- Purpose: lead a robot joint's wires through its fast motor shaft, and carry the output's angle to an encoder at the rear.
- Datum: the tube's front end, distances to the rear.
- Front: a 21 mm register 1.5 deep in the output flange, then a flat seat inside a 35 mm bore, with four M2 threads on a 29 mm circle. A shaft seal is pressed in directly behind, starting at 4.5.
- From 5 to 70 it runs inside a 22 mm bore that turns at 3,030 rpm.
- Rear: an encoder hub with an M21 x 0.5 thread screws on and stops against the tube's end at 95.
- A fixed sleeve, 17.5 mm outside, reaches 7 mm into the rear end.
- Load: only the drag of one small ball bearing and the rub of the wires.

Two neighbours squeeze the wall: a spinning 22 mm bore outside and a fixed 17.5 mm sleeve inside. An outside of 20.97 leaves 0.5 mm to the shaft, and a bore of 19 leaves 0.75 to the sleeve. The wall is then 1 mm, and about 0.7 under the fine thread, which is enough for a tube that carries no arm load.

So thin a wall would give way under a threading tool. The piece is therefore turned solid from 6061 and threaded against the tailstock, and only then drilled through. The thread covers the last 10 mm.

The front flange is 34.6 across, to drop into the 35 mm bore, and 3 mm thick. Its four screw holes are countersunk from the rear, because the seal sits right against that face and leaves no room for heads. The tube is black anodised.

The part in CadQuery (millimetres):

```python
"""Centre tube.

A station (..._AT, TUBE_END) is a depth behind the joint's output face, which lies 2 mm ahead of the tube's front end.
The solid itself has z = 0 at the tube's front end and z pointing to the rear.
"""

import cadquery as cq

BORE_D = 19
EDGE = 0.3
PILOT_PLAY = 0.03
CLEARANCE = {2: 2.4, 2.5: 2.9, 3: 3.4}
COUNTERSINK = {2: 4.5, 2.5: 5.6, 3: 6.7}
TUBE_SCREWS, TUBE_CIRCLE = 4, 29
TUBE_D, TUBE_AT, TUBE_END = 21, 2, 97
TUBE_FLANGE_D, TUBE_FLANGE_AT, TUBE_FLANGE_T = 34.6, 3.5, 3
BORE_SEAL_AT = TUBE_FLANGE_AT + TUBE_FLANGE_T

flange = (
    cq.Workplane("XY", origin=(0, 0, TUBE_FLANGE_AT - TUBE_AT))
    .circle(TUBE_FLANGE_D / 2)
    .extrude(TUBE_FLANGE_T)
)

tube = (
    cq.Workplane("XY")
    .circle((TUBE_D - PILOT_PLAY) / 2)
    .extrude(TUBE_END - TUBE_AT)
    .faces("<Z or >Z").edges().chamfer(EDGE)
    .union(flange)
    .faces(">Z").workplane().hole(BORE_D)
    .faces(">Z").edges(cq.selectors.RadiusNthSelector(0)).chamfer(EDGE)
)

tube = (
    tube.copyWorkplane(cq.Workplane("XY", origin=(0, 0, BORE_SEAL_AT - TUBE_AT)))
    .polarArray(TUBE_CIRCLE / 2, 0, 360, TUBE_SCREWS)
    .cskHole(CLEARANCE[2], COUNTERSINK[2], 90, TUBE_FLANGE_T)
)

result = tube
```
